- Makes the electrical joint between a stretchable sensing fibre and a pair of copper wires, one at each end of the fibre.
- The fibre is elastomer, 1 mm outside, with a 0.3 mm bore full of liquid gallium alloy. It ends straight for 2.5 mm; take its end face as datum.
- The two enamelled wires, together 0.4 mm across, are soldered on outside the fibre before the joint is made, because the fibre would melt.
- The liquid must not leak out.
- Current: 10 mA. Pull on the joint: about 0.25 N.
- Fitted by hand with tweezers.
- 100 a year, two to a product.

A plain pin pushed into the bore can do both jobs: carry the current and plug the liquid in. At 0.4 mm it is 0.1 mm larger than the bore, so the elastomer closes tightly round it. I estimate that this grip holds 0.45 N against the 0.25 N pull, which is still to be tested.

The pin is 5 mm long. Half sits in the fibre and half stands out for the solder, which keeps the tin away from the gallium.

It is phosphor bronze wire, which is springy and solders well. Gallium would eat the bare bronze, so the pin is nickel-plated after cutting. Both ends have a 0.15 mm chamfer that leaves a point of 0.1 mm, a third of the bore. Either end will find its way in, so nobody has to sort them.

CAD program (CadQuery, mm):

```python
"""Fibre contact. A wire pin, pointed at both ends: either finds the fibre's bore."""

import cadquery as cq

TAIL_END = 2.5  # each tail ends straight, round its contact
CONTACT, CONTACT_LENGTH = 0.4, 5  # the pin stretches the fibre's bore, and so seals it
CONTACT_POINT = 0.15  # its tip is a third of that bore

contact = (
    cq.Workplane("XY")
    .workplane(offset=-TAIL_END)
    .circle(CONTACT / 2)
    .extrude(CONTACT_LENGTH)
    .edges("%CIRCLE")
    .chamfer(CONTACT_POINT)
)

result = contact
```
